Design the post that joins floor and deck at the tail of a quadcopter. There are two, 12 mm either side of the centre line. Sizes count from the bolts' axis at the floor's top face, rearward and up.

- Floor: 4 mm thick, tail edge at 3. Deck: 2 mm thick, underside at 20, tail edge at 3.
- M3 bolts on the axis, from below and above, each reaching 4 mm in.
- An antenna holder between the posts plugs 2.5 mm into the side of each. Its tongue spans heights 4.05 to 16.1, from -1.55 back to 4.4 at the bottom and 6.7 at the top. Within 2 mm of the bolts' axis it is notched, and spans only 4.6 to 15.4, to clear their tips.
- A video unit ends at -4.1.
- The post must not turn on its bolts, and should shield both tail edges when the aircraft lands backwards.
- 14 N down from the deck.
- 3,000 a year.

A round standoff would turn on its bolts and shield nothing, so this post is a flat profile, 6 mm thick, milled from 6061-T6 plate and then drilled, tapped and anodised. It has no left or right hand.

A heel below floor level stops against the floor's tail edge, which squares the post as it is bolted. At the top, a lip stands behind the deck's edge with 0.2 mm of gap, so that only one edge locates. Round reliefs clear the inside corners for the square plates.

The antenna holder's tongue needs an opening, and I make it a window right through, which also saves mass. It leaves a front leg of 1.7 mm and a sloping rear leg of about 1.8 mm, ample for 14 N. Above and below the window about 4 mm of metal remains for the threads, more than one diameter. The upper bolt's tip stands 0.2 mm into the window, where the tongue is notched. The front face is at -3.3, clear of the video unit.

CAD program (FreeCAD, mm):

```python
"""Tail post, drawn on its side: x runs rearward and y up from the bolts' axis at the floor's top face, z across the aircraft.

TAIL_BOLT and TAIL_X alone count from the middle of the frame.
"""

import math
import FreeCAD as App
import Part
from FreeCAD import Vector

STACK_H = 20
TOP_T = 2
M3 = 3
TAIL_BOLT = (67, 12)
LIP_GAP = 0.2  # between a routed edge and the metal lip that shields it
TAIL_X = 70
RELIEF_R, RELIEF_OFF = 1.1, 0.72  # corner reliefs let square plate edges seat
POST_W, POST_FRONT, POST_THREAD = 6, -3.3, 5.2
POST_HEEL = TAIL_X - TAIL_BOLT[0]  # the lower lip stops on the tail edge of the main plate, which squares the post
POST_LIP = POST_HEEL + LIP_GAP
POST_OUTER = [(POST_FRONT, 0, 0.3), (POST_HEEL, 0, 0), (POST_HEEL, -3.5, 0.3), (4.7, -3.5, 0.5), (9, 18, 1.5), (4.2, STACK_H + TOP_T, 1),
              (POST_LIP, STACK_H + TOP_T, 0), (POST_LIP, STACK_H, 0), (POST_FRONT, STACK_H, 0.3)]
POST_WINDOW = [(-1.6, 4, 1.1), (4.4, 4, 1.1), (7.3, 18.8, 1.1), (3, 16.2, 2), (-1.6, 16.2, 1.1)]
POST_RELIEFS = [(POST_HEEL, 0, -1, -1), (POST_LIP, STACK_H, -1, 1)]


def outline(corners):
    """A face through the corners, each rounded to its radius."""
    points = [Vector(x, y, 0) for x, y, _ in corners]
    bends = []
    for i, (x, y, radius) in enumerate(corners):
        here = points[i]
        if not radius:
            bends.append((here, None, here))
            continue
        back = (points[i - 1] - here).normalize()
        ahead = (points[(i + 1) % len(points)] - here).normalize()
        half = back.getAngle(ahead) / 2
        setback = radius / math.tan(half)
        middle = here + (back + ahead).normalize() * (radius / math.sin(half) - radius)
        bends.append((here + back * setback, middle, here + ahead * setback))
    edges = []
    for (start, middle, end), following in zip(bends, bends[1:] + bends[:1]):
        if middle is not None:
            edges.append(Part.Arc(start, middle, end).toShape())
        edges.append(Part.LineSegment(end, following[0]).toShape())
    return Part.Face(Part.Wire(edges))


def relief_centres(reliefs):
    return [(x + dx * RELIEF_OFF, y + dy * RELIEF_OFF) for x, y, dx, dy in reliefs]


def tapped_holes_of_post():
    return [((0, 0, 0), (0, 1, 0), POST_THREAD), ((0, STACK_H, 0), (0, -1, 0), POST_THREAD)]


def across(face):
    """The face extruded over the post's width, centred on z = 0."""
    return face.translated(Vector(0, 0, -POST_W / 2)).extrude(Vector(0, 0, POST_W))


post = across(outline(POST_OUTER)).cut(across(outline(POST_WINDOW)))
for x, y in relief_centres(POST_RELIEFS):
    post = post.cut(Part.makeCylinder(RELIEF_R, POST_W, Vector(x, y, -POST_W / 2)))
for mouth, way, depth in tapped_holes_of_post():
    post = post.cut(Part.makeCylinder(M3 / 2, depth, Vector(*mouth), Vector(*way)))

result = post
Part.show(result)
```
